Lamps on a board inside a robot's head should make its eyes glow evenly round a small display that shows the iris. The glowing piece goes in from behind, into an oval rim with a 43 × 62 mm opening and, behind a ledge, a 47 × 66 mm recess. In its middle sits the display, 33 mm across and 5.5 mm deep with a 37 mm flange at the back, whose face should be flush with the glowing surface. It works indoors at room temperature, carries only the display's 9 g, and 100 are needed a year.

This piece has to scatter light and hold a display, so I print it in translucent resin and leave it unpainted. At 100 a year a mould wouldn't pay.

It has two steps. The rear one, 46.8 × 65.8 mm and 2.5 mm thick, fills the recess with 0.1 mm for glue and bears on the ledge. The front one, 42.6 × 61.6 mm, stands 3 mm into the opening with 0.2 mm of play, so that it drops in without scraping the painted rim.

Together they are 5.5 mm thick, the depth of the display, whose flange then stops against the back while its face comes flush in front. The hole is 33.2 mm.

At the sides 4.7 mm of glowing surface is left beside the display, and about 14 mm above and below. The shape is symmetrical, so one piece fits both eyes.

The part in OpenSCAD (millimetres):

```openscad
// Eye diffuser.

$fn = 128;

BOND = 0.1;
EYE_W = 55;
EYE_H = 74;
EYE_RIM = 6;
IRIS_D = 33;
SLIP = 0.2;

EYE_T = 2.5;

STEPS = 8;  // facets between neighbouring points of the outline
eps = 0.01;

// Points round a level section, anticlockwise from its back. Fullness 2 is an ellipse, 4 nearly square.
function oval(half, front, back, fullness = 2) = [
    for (k = [0 : 23])
        let (
            c = cos(90 + 15 * k),
            s = sin(90 + 15 * k),
            r = pow(pow(abs(c), fullness) + pow(abs(s), fullness), -1 / fullness)
        )
        [half * r * c, (front + back) / 2 + (back - front) / 2 * r * s]
];

// Tangent at the first point, from the cubic through the first four.
// h are the chord lengths and d the chord directions.
function start_tangent(h, d) =
    let (
        e0 = (d[1] - d[0]) / (h[0] + h[1]),
        e1 = (d[2] - d[1]) / (h[1] + h[2]),
        f = (e1 - e0) / (h[0] + h[1] + h[2])
    )
    d[0] - h[0] * e0 + h[0] * (h[0] + h[1]) * f;

// Forward elimination for the spline's tangents: [c, g], where tangent i = g - c * tangent i+1.
function sweep(h, d, m0, i) =
    i == 0 ? [0, m0] :
    let (
        p = sweep(h, d, m0, i - 1),
        w = 2 * (h[i - 1] + h[i]) - h[i] * p[0]
    )
    [h[i - 1] / w, (3 * (h[i] * d[i - 1] + h[i - 1] * d[i]) - h[i] * p[1]) / w];

function tangent(h, d, m0, i) =
    i == len(h) ? m0 :
    let (s = sweep(h, d, m0, i))
    s[1] - s[0] * tangent(h, d, m0, i + 1);

// Closed cubic spline through the points, spaced by chord length.
function spline(pts) =
    let (
        n = len(pts),
        h = [for (i = [0 : n - 1]) norm(pts[(i + 1) % n] - pts[i])],
        d = [for (i = [0 : n - 1]) (pts[(i + 1) % n] - pts[i]) / h[i]],
        m0 = start_tangent(h, d),
        m = [for (i = [0 : n]) tangent(h, d, m0, i)]
    )
    [
        for (i = [0 : n - 1], j = [0 : STEPS - 1])
            let (u = j / STEPS, v = 1 - u)
            v * v * (1 + 2 * u) * pts[i]
                + u * u * (3 - 2 * u) * pts[(i + 1) % n]
                + h[i] * u * v * (v * m[i] - u * m[i + 1])
    ];

// The eye's outline, drawn in by inset, between two depths.
module eye_prism(inset, start, end) {
    translate([0, 0, start])
        linear_extrude(height = end - start)
            polygon(spline(oval(EYE_W / 2 - inset, inset - EYE_H / 2, EYE_H / 2 - inset, 2.35)));
}

difference() {
    union() {
        eye_prism(EYE_RIM - 2 + BOND, -EYE_T, 0);
        eye_prism(EYE_RIM + SLIP, -eps, 3);
    }
    translate([0, 0, 3 - 10])
        cylinder(d = IRIS_D + 2 * BOND, h = 10 + eps);
}
```
